This bracket holds the fixed end of a drag chain above the cutting head. It rides on the head's vertical slide, which also accelerates sideways at 8 m/s². When it overruns the cutting field at full speed, it is braked at 29 m/s² sideways, or at 20 m/s² forward and back. Chain and hoses weigh about 2 kg.

Datum: the slide's front face and its two M5 threads, 50 mm apart.
- Chain: two M5 screws, 40 apart and 272 up. They pass into nuts in a brace, which is screwed to the slide 218 up and whose face stands 54 in front of it.
- Head: 74 wide, its back 45 in front of the slide, up to 166. A 64 mm round socket above it comes to 46, up to 178.
- Another part fills the slide below -14.
- Two 4 mm hexagon keys must reach the head's axis, 78 in front, at height 86. They come from the sides, slanting 30° from behind.
- Seen from the front, an 8 mm gas hose needs tying 39 left of centre, 108 up.

Yearly need: 200.

The load is small, 2 kg x 9.8 = 20 N down and, in the hardest braking, 2 kg x 29 = 58 N sideways, but it comes in 272 mm above the foot. There the 92 mm wide sheet, bent on edge, sees 58 x 272 / (2 x 92² / 6) = 6 N/mm². Forward and back, 2 kg x 20 = 40 N would bend it flat, with 40 x 272 / (92 x 2² / 6) = 177 N/mm², about where 5052 sheet yields. The brace takes this load to the slide, so the mast must not run without it. A folded sheet is enough: 2 mm 5052, which bends well, laser cut and anodised.

A sloping web leads from the foot to the chain's seat. It passes 6 mm behind the head and 4 behind its socket. Alone, a flat 2 mm web would flex, so flanges run up both sides. They stand 102 mm apart over their outsides, clear of the 74 mm head.

The flanges are 36 mm deep at the top and taper to 16 at the bottom. At a constant 36 they would cross the path of the keys. They stop 4 mm short of the cross bends, which keeps the two apart.

The chain's holes are 6.6 mm for M5, which gives play to line up with the brace. Two slots of 8 x 4 mm take the hose's tie. They lie 34 and 44 left of centre, so the tie holds the hose midway, at 39. At 29 and 39 they would draw it to 34, 5 mm short of its place. The outer one comes within 1 mm of the flange's bend, so it runs on through the bend and 6 mm up the flange, or folding would distort it. The flange is 24 mm deep there, and 18 of them stay whole.

The part in OpenSCAD (millimetres):

```openscad
// Chain mast. The slide's front face lies at y = 57, and its two threads at z = 162.
// +y points forward, and +x to the left as seen from the front.

$fn = 96;
eps = 0.1;

SLIDE_W = 114;
SLIDE_Y = 57;
SKIN = 2;
TRAY_T = 3;
TIE_SLOT = [8, 4];
TIE_SLOT_RISE = 6;  // how far the outer slot runs up the flange, from the web's back
MAST_TIE = [39, 95];
MAST_KNEE = [0, SLIDE_Y, 178];
MAST_NECK = [0, 111, 400];
MAST_FLANGE = [16, 36];  // height at the knee and at the neck: a key passes over the flanges to the head's centring screws
MAST_HOLES = [for (x = [-25, 25]) [x, SLIDE_Y, 162]];
MAST_NUTS = [for (x = [-20, 20]) [x, MAST_NECK[1], MAST_NECK[2] + 22 + 12]];
MAST_HOLE_D = 5.5;
MAST_NUT_D = 6.6;
MAST_W = 92;
MAST_FOOT = 150;
MAST_HEAD = 50;  // upright length above the neck
TRAY_W = 102;    // over the flanges

low = MAST_FLANGE[0];
high = MAST_FLANGE[1];
slope = MAST_NECK - MAST_KNEE;
run = norm(slope);
lean = atan2(slope[1], slope[2]);
start = 4;
end = run - 4;

function unit(v) = v / norm(v);
function left(v) = [-v[1], v[0]];
function reversed(v) = [for (i = [len(v) - 1 : -1 : 0]) v[i]];

// An arc in the corner q of the path p, q, s; its radius depends on the way the path turns.
function bend(p, q, s, r_left, r_right) =
    let (a = unit(q - p), b = unit(s - q),
         turn = atan2(cross(a, b), a * b),
         way = sign(turn),
         r = turn > 0 ? r_left : r_right,
         centre = q - a * r * tan(abs(turn) / 2) + left(a) * way * r,
         heading = atan2(a[1], a[0]),
         n = ceil($fn * abs(turn) / 360))
    [for (i = [0 : n])
        let (h = heading + turn * i / n)
        centre + way * r * [sin(h), -cos(h)]];

function rounded(path, r_left, r_right) =
    let (last = len(path) - 1)
    [path[0],
     for (k = [1 : last - 1]) each bend(path[k - 1], path[k], path[k + 1], r_left, r_right),
     path[last]];

// Sheet folded along a path, the metal on its left; inside radii of one thickness.
module folded(path, t) {
    last = len(path) - 1;
    lefts = [for (k = [0 : last - 1]) left(unit(path[k + 1] - path[k]))];
    back = [for (k = [0 : last])
        let (a = lefts[max(k - 1, 0)], b = lefts[min(k, last - 1)])
        path[k] + (a + b) * t / (1 + a * b)];
    polygon(concat(rounded(path, 2 * t, t), reversed(rounded(back, t, 2 * t))));
}

// Extrudes a side view, drawn in y and z, to both sides of the middle.
module across(width) {
    rotate([90, 0, 90])
        linear_extrude(width, center = true)
            children();
}

module on_slope() {
    translate(MAST_KNEE)
        rotate([-lean, 0, 0])
            children();
}

module holes(places, d, depth) {
    for (p = places)
        translate(p - [0, eps, 0])
            rotate([-90, 0, 0])
                cylinder(d = d, h = depth + 2 * eps);
}

// The back, with its upright head and foot
module back_sheet() {
    up = [-sin(lean), cos(lean)];
    across(MAST_W)
        folded([[0, run] + MAST_HEAD * up, [0, run], [0, 0],
                (MAST_FOOT - MAST_KNEE[2]) * up], SKIN);
}

// The flanged tray along the slope, its flanges rising from knee to neck
module tray() {
    rise = (high - low) / (end - start);
    top = high + eps;
    difference() {
        translate([0, 0, start])
            linear_extrude(end - start)
                folded([[-TRAY_W / 2, top], [-TRAY_W / 2, 0],
                        [TRAY_W / 2, 0], [TRAY_W / 2, top]], SKIN);
        across(SLIDE_W)
            polygon([[low - rise * eps, start - eps], [top + eps, start - eps],
                     [top + eps, end + eps], [high + rise * eps, end + eps]]);
    }
}

// Slots for a cable tie, on both sides of the hose that runs up the slope.
// The outer one runs on through the bend, or folding would distort it.
module tie_slots() {
    for (x = [-5, 5])
        translate([MAST_TIE[0] + x, SKIN, MAST_TIE[1]])
            cube([TIE_SLOT[1], 2 * TRAY_T, TIE_SLOT[0]], center = true);
    translate([MAST_TIE[0] + 5, -eps, MAST_TIE[1] - TIE_SLOT[0] / 2])
        cube([TRAY_W / 2, TIE_SLOT_RISE + eps, TIE_SLOT[0]]);
}

module mast() {
    difference() {
        on_slope()
            difference() {
                union() {
                    back_sheet();
                    tray();
                }
                tie_slots();
            }
        holes(MAST_HOLES, MAST_HOLE_D, SKIN);
        holes(MAST_NUTS, MAST_NUT_D, SKIN);
    }
}

mast();
```
